The front axle of a field sprayer swings 5 degrees each way on a fixed steel pin, and this bush is its bearing. One goes into each end of a steel sleeve in the axle beam.

- Sleeve: 88 mm long, bore 45 mm, outside 52 mm.
- Pin: 39.9 mm diameter. Its running length between shoulder and retaining washer is 94.3 mm; leave 0.3 mm of end float in all.
- Grease enters the sleeve at mid-length and must reach both bushes.
- Load on the sleeve: 1.6 kN down, with a tilting moment of 600 N m in steady work and 1,000 N m at peak.

Movement is slow and constant, in mud and wash water. We use 100 a year.

Slow swinging under high load with grease suits phosphor bronze; a rolling bearing would dent at 5 degrees of movement.

The tilting moment sets the length. At 30 mm each, the bush centres stand 58 mm apart, so the peak is 1,000/0.058 + 800, about 18 kN per bush. Over 40 x 30 mm that is 15 MPa, and about 9 MPa in steady work. Longer bushes would bring the centres together and close the 28 mm grease chamber between them.

A flange takes the end thrust and keeps steel off steel. The running length less sleeve and float leaves 6 mm, so each flange is 3 mm thick. At 50 mm diameter it stays inside the sleeve's edge.

The outside is 45.04 mm for a press fit, with a tapered nose to start it. The bore is 40 mm. Both are turned in one chucking, so they run true to each other.

The part in CadQuery (millimetres):

```python
"""Pivot bush."""

import cadquery as cq

PRESS = 0.04
PIVOT_SLEEVE_D = 52
PIVOT_D = 40
PIVOT_BUSH_D = 45
PIVOT_BUSH_L = 30
PIVOT_FLANGE = 3


def turned(profile):
    """A round body about z, from its half section (radius, z)."""
    return cq.Workplane("XZ").polyline(profile).close().revolve(360, (0, 0), (0, 1))


def pivot_bush_profiles():
    """Outside and inside, each from the nose to the flange."""
    r, out, flange = PIVOT_D / 2, (PIVOT_BUSH_D + PRESS) / 2, PIVOT_SLEEVE_D / 2 - 1
    outside = [(out - 0.5, PIVOT_BUSH_L), (out, PIVOT_BUSH_L - 1), (out, 0), (flange, 0), (flange, -PIVOT_FLANGE)]
    return outside, [(r + 0.5, PIVOT_BUSH_L), (r, PIVOT_BUSH_L - 0.5), (r, 0.5 - PIVOT_FLANGE), (r + 0.5, -PIVOT_FLANGE)]


outside, inside = pivot_bush_profiles()

result = turned(outside + inside[::-1])
```
